- Purpose: joins the stem of a ball joint to the pipe of an arm, on a hand-posed figure. The same piece serves shoulder and elbow.
- All distances are from the ball's centre, along the limb.
- Stem: acetal, Ø26 mm from 34 to 60 mm. Nearer than 34 mm it widens towards the ball.
- Pipe: PVC, Ø42 outside, Ø38 bore, starting at 42 mm, permanently joined.
- An M6 × 40 set screw crosses the axis at 52 mm, threaded in the stem. A notch in the pipe takes its end.
- With the stem out, Ø20 mm shims and a long key must pass through to the next joint.
- Worst load: 100 N at the hand, which tips the figure sideways, 453 mm from the ball's centre.
- The visible end should look rounded.
- Eight a year, indoors.

The stem must come out for service while the pipe stays, so the two joints differ: cement outside, a cross screw inside. ABS takes the cement for PVC, and a round part at eight a year is turned from bar, then cross-drilled.

The bore is Ø26.1 mm, a close slip on the stem, and ends in a ledge at 60 mm that sets the stem's depth. Beyond it a Ø22 mm opening lets the shims and key through.

The hand's 100 N makes about 41 N·m at the middle of the 26 mm seat. Spread along it, the pressure peaks near 14 MPa, about a third of the 40 MPa at which ABS yields. The screw's hole is Ø6.05 mm, so the limb has hardly any play in turning.

A spigot of Ø37.7 mm, 22 mm long, leaves 0.3 mm for cement. The 8 mm collar is flush with the pipe, with a 6 mm round at its end.

The part in FreeCAD (millimetres):

```python
"""Arm plug."""

import math

import FreeCAD as App
import Part
from FreeCAD import Vector

LEAD_IN = 0.5
SLEEVE_D, SLEEVE_WALL = 42, 2
SLEEVE_BORE = SLEEVE_D - 2 * SLEEVE_WALL
GLUE_GAP = 0.3
SLIP = 0.1
END_ROUND, END_TALL = 6, 8  # the rounded top of each limb
NECK_D = 26
NECK_END = 34
STEM_END = 60
STEM_SCREW_Z = -52
STEM_SCREW_HOLE = 6.05
PLUG_END, PLUG_WAY_D = 64, 22  # with the ball out, a long key and shims reach the next joint's screw through the plug


def cross_hole(origin, direction, diameter, depth):
    return Part.makeCylinder(diameter / 2, depth, origin, direction)


SPIGOT_D = SLEEVE_BORE - GLUE_GAP


def limb_end(top, end, bore_d, floor=None):
    """The rounded top of a limb, with a spigot for its sleeve below; its bore runs through, or narrows at floor to a ledge."""
    r, spigot, bore, c = SLEEVE_D / 2, SPIGOT_D / 2, bore_d / 2, LEAD_IN
    bottom = [(PLUG_WAY_D / 2, -end), (PLUG_WAY_D / 2, -floor), (bore, -floor)] if floor else [(bore + c, -end), (bore, c - end)]
    points = [(r, -top - END_ROUND), (r, -top - END_TALL), (spigot, -top - END_TALL), (spigot, 1 - end), (spigot - 1, -end), *bottom, (bore, -top - c), (bore + c, -top), (r - END_ROUND, -top)]
    corners = [Vector(x, 0, z) for x, z in points]
    edges = [Part.LineSegment(a, b).toShape() for a, b in zip(corners, corners[1:])]
    k = END_ROUND * (1 - math.sqrt(0.5))
    edges.append(Part.Arc(corners[-1], Vector(r - k, 0, -top - k), corners[0]).toShape())
    return Part.Face(Part.Wire(edges)).revolve(Vector(0, 0, 0), Vector(0, 0, 1), 360)


plug = limb_end(NECK_END, PLUG_END, NECK_D + SLIP, STEM_END)
plug = plug.cut(cross_hole(Vector(0, -SLEEVE_D, STEM_SCREW_Z), Vector(0, 1, 0), STEM_SCREW_HOLE, 2 * SLEEVE_D))

result = plug
Part.show(result)
```
